- Job: rear member of a welded machine base, 2170 mm long. x runs from its left end, heights from its underside.
- Left end: meets a 50 x 50 base member that runs forward, outer corners flush. Right end: visible up to 28 high; from there up a 4 mm side plate lies flat against it.
- On top: 50 x 50 uprights at x 350, 1235 and 2120 (left edges). Cross members 50 high butt on its front face.
- Rear covers: M4 screws at x 430, 1030, 1491 and 2091, 40 up, in its back face.
- Below: levelling studs M16 at x 376 and 2144, 26 from the back face, reach 30 into its space.
- Load: a 170 kg cabinet stands on the first 350 mm, shared equally with a front member. The left wheels may swivel in as far as x 476.
- Clean room, wiped down, splashes of water-based cleaner.
- 12 a year.

The overhanging cabinet sets the load. Half of 170 kg is 834 N, and its middle lies up to 301 mm outside the wheel, so the rail bends with 251 N m.

I take 50 x 50 x 3 box tube in 304. It matches the members round it, and its section modulus of about 8 cm³ keeps the stress near 30 MPa. The wall also gives an M4 screw four turns of thread, so the covers need no nuts inside a closed tube.

The left end is sawn at 45 degrees, with the back face left at full length. The corner then closes on itself and leaves no open tube end. The right end is square, ready for a cap that is welded inside the tube and ground flush, so that the side plate lies flat on it.

Two holes of 18 go through the bottom wall only and clear the M16 studs. Sawing, drilling and tapping need no tooling. The rail is passivated with the finished frame, after the welding.

The model, in CadQuery:

```python
"""Base rear rail."""

import cadquery as cq

CLEAR = {16: 18}
MAIN_W = 1820
CABINET_W = 350
TUBE = 50
BASE_Z = 100
FOOT_AT = (26, 26)
EXHAUST_PANEL_X = (MAIN_W / 2 - 150, MAIN_W / 2 + 150)
LOW_SCREW_Z = 140
PANEL_SCREW_X = (80, 680)
PANEL_REPEAT = EXHAUST_PANEL_X[1] + 1  # how far to the right the second one stands
WALL = 3
LENGTH = MAIN_W + CABINET_W

# A sawn length of box tube from its lowest corner, drilled where a screw of the frame's pattern meets it.
bore = (
    cq.Workplane("XY")
    .box(LENGTH, TUBE - 2 * WALL, TUBE - 2 * WALL, centered=False)
    .edges("|X")
    .fillet(1)
    .translate((0, WALL, WALL))
)
mitre = cq.Workplane("XY").polyline([(0, TUBE), (TUBE, 0), (0, 0)]).close().extrude(TUBE)

panel_taps = (
    cq.Workplane("XZ", origin=(0, TUBE, 0))
    .pushPoints([(CABINET_W + x + shift, LOW_SCREW_Z - BASE_Z) for shift in (0, PANEL_REPEAT) for x in PANEL_SCREW_X])
    .circle(4 / 2)
    .extrude(WALL + 1, both=True)
)
foot_holes = (
    cq.Workplane("XY")
    .pushPoints([(CABINET_W + x, TUBE - FOOT_AT[1]) for x in (FOOT_AT[0], MAIN_W - FOOT_AT[0])])
    .circle(CLEAR[16] / 2)
    .extrude(WALL + 1, both=True)
)

result = (
    cq.Workplane("XY")
    .box(LENGTH, TUBE, TUBE, centered=False)
    .edges("|X")
    .fillet(WALL + 1)
    .cut(bore)
    .cut(mitre)
    .cut(panel_taps)
    .cut(foot_holes)
)
```
